A panic bar's latch swings about a fixed 5 mm pin and hooks behind a roller on the door frame. Take that pin's axis as datum, with the door's face 42 mm below it.

- The pin is held in cheeks 22 mm apart inside.
- A 5 mm drive pin crosses the bolt 13 mm from the axis, to the rear and 34 degrees below level. Lifting it draws the bolt in, by up to 41 degrees.
- A lever's two legs pass beside the bolt, 16.4 mm apart. A 2 mm spring wire presses on the drive pin 3.4 mm off centre.
- The housing's front is 13 mm ahead of the axis, with a window 16.5 mm wide. The latch must reach at least 14 mm past it, and draw in flush.
- The 12 mm roller sits 42.3 mm from the axis, 34 degrees forward of straight down. It loads the latch with 1,327 N, which must not turn it. As the door shuts, the roller has to push the latch in.
- It shows, and is wiped daily. 30,000 a year.

If the holding face is an arc about the pin, the roller's push goes straight through the axis and has no lever to turn the bolt. The arc's radius is 36 mm, which leaves 0.3 mm to the roller. The tip reaches 16.2 mm past the housing after rounding and comes flush at 34 degrees, so 7 degrees are spare. Above the tip a flat slope at 48 degrees to the door lets the roller push the bolt in.

The body is 15 mm wide to pass between the lever's legs. Hubs of 10 mm diameter widen it to 21.4 mm at the pin, so it can't wander between the cheeks. The pin bears on 2 x 5.7 mm of hub, about 23 N/mm² at 1,327 N.

I cast it in 304 stainless by lost wax, because hubs, slope and hollow come in one go. The inside is cored to 2.5 mm walls and open at the back, which also lets the spring wire in to the drive pin. Only the two 5.1 mm holes are drilled and reamed.

CAD program (OpenSCAD, mm):

```openscad
// Latch bolt.

$fn = 96;

HOLE = 5.1;
GRIP = 28;
SIDE_PLAY = 0.3;
FRAME_T = 3;
THROW = 16.5;
LATCH_W = 15;
LATCH_SLOPE = 48;
LATCH_AT = [13, 42];
LATCH_R = 36;
LATCH_WALL = 2.5;
DRIVE_R = 13;
DRIVE_ANGLE = -34;
TIP = polar(LATCH_R, -90 - asin((LATCH_AT[0] + THROW) / LATCH_R));
SLOPE_NORMAL = LATCH_SLOPE - 270;  // out of the sloping face

function polar(r, angle, origin = [0, 0]) = origin + r * [cos(angle), sin(angle)];

function unit(v) = v / norm(v);

// points of an arc about the pin
function arc(r, from, to, steps = 64) =
    [for (i = [0 : steps]) polar(r, from + (to - from) * i / steps)];

// centre of a fillet r in the corner at p, between the lines to a and b
function corner_centre(p, a, b, r) =
    let (u = unit(a - p), v = unit(b - p))
    p + r * (u + v) / abs(cross(u, v));

// angle at the pin from a line's normal to the centre of a fillet r,
// where the line, at this distance from the pin, meets an arc about it
function fillet_angle(arc_r, distance, r = 0) = acos((distance - r) / (arc_r - r));

// What is cored out between the bolt's side walls.
module latch_pocket() {
    core_r = LATCH_R - LATCH_WALL;
    half_w = LATCH_W / 2 - LATCH_WALL;
    front_r = 1.5;
    edge_r = 0.6;
    // the sloping wall's inner face, by its distance from the pin, meets the core's arc at the front
    distance = TIP * polar(1, SLOPE_NORMAL) - LATCH_WALL;
    front = polar(core_r, SLOPE_NORMAL + fillet_angle(core_r, distance));
    front_angle = SLOPE_NORMAL + fillet_angle(core_r, distance, front_r);
    top = polar(60, LATCH_SLOPE, front);

    module profile() {
        hull() {
            translate(polar(core_r - front_r, front_angle)) circle(front_r);
            polygon(concat(
                arc(core_r, front_angle, -90),
                [[2 * LATCH_R, -core_r], [2 * LATCH_R, top[1]], top]
            ));
        }
    }

    // the core narrows towards its side faces along a quarter round
    rotate([90, 0, 0])
        hull()
            for (a = [0 : 7.5 : 90])
                linear_extrude(2 * (half_w - edge_r * (1 - sin(a))), center = true)
                    offset(delta = -edge_r * (1 - cos(a)))
                        profile();
}

module bolt_profile() {
    crown = polar(40, LATCH_SLOPE, TIP);
    tail = [20, -6.5];
    heel = polar(LATCH_R, -98);
    tip_r = 1;
    crown_r = 3;
    tail_r = 6;
    heel_r = 1.5;

    heel_normal = atan2(tail[1] - heel[1], tail[0] - heel[0]) - 90;
    tip_angle = SLOPE_NORMAL
        + fillet_angle(LATCH_R, TIP * polar(1, SLOPE_NORMAL), tip_r);
    heel_angle = heel_normal
        - fillet_angle(LATCH_R, heel * polar(1, heel_normal), heel_r);

    hull() {
        translate(polar(LATCH_R - tip_r, tip_angle)) circle(tip_r);
        translate(corner_centre(crown, TIP, tail, crown_r)) circle(crown_r);
        translate(corner_centre(tail, crown, heel, tail_r)) circle(tail_r);
        translate(polar(LATCH_R - heel_r, heel_angle)) circle(heel_r);
        polygon(arc(LATCH_R, tip_angle, heel_angle));
    }
}

// Pin boss, with a fillet where it leaves the bolt's sides.
module boss() {
    boss_y = GRIP / 2 - FRAME_T - SIDE_PLAY;
    boss_r = 5;
    fillet_r = 0.6;

    for (side = [0, 1])
        mirror([0, 0, side])
            rotate_extrude() {
                square([boss_r, boss_y]);
                difference() {
                    square([boss_r + fillet_r, LATCH_W / 2 + fillet_r]);
                    translate([boss_r + fillet_r, LATCH_W / 2 + fillet_r])
                        circle(fillet_r);
                }
            }
}

// A swinging bolt: its holding face is an arc about the pin, so the door's load doesn't turn it.
module latch_casting() {
    difference() {
        rotate([90, 0, 0]) {
            linear_extrude(LATCH_W, center = true) bolt_profile();
            boss();
        }
        latch_pocket();
    }
}

module holes() {
    rotate([90, 0, 0])
        for (p = [[0, 0], polar(DRIVE_R, DRIVE_ANGLE)])
            translate(p)
                cylinder(d = HOLE, h = 2 * GRIP, center = true);
}

difference() {
    latch_casting();
    holes();
}
```
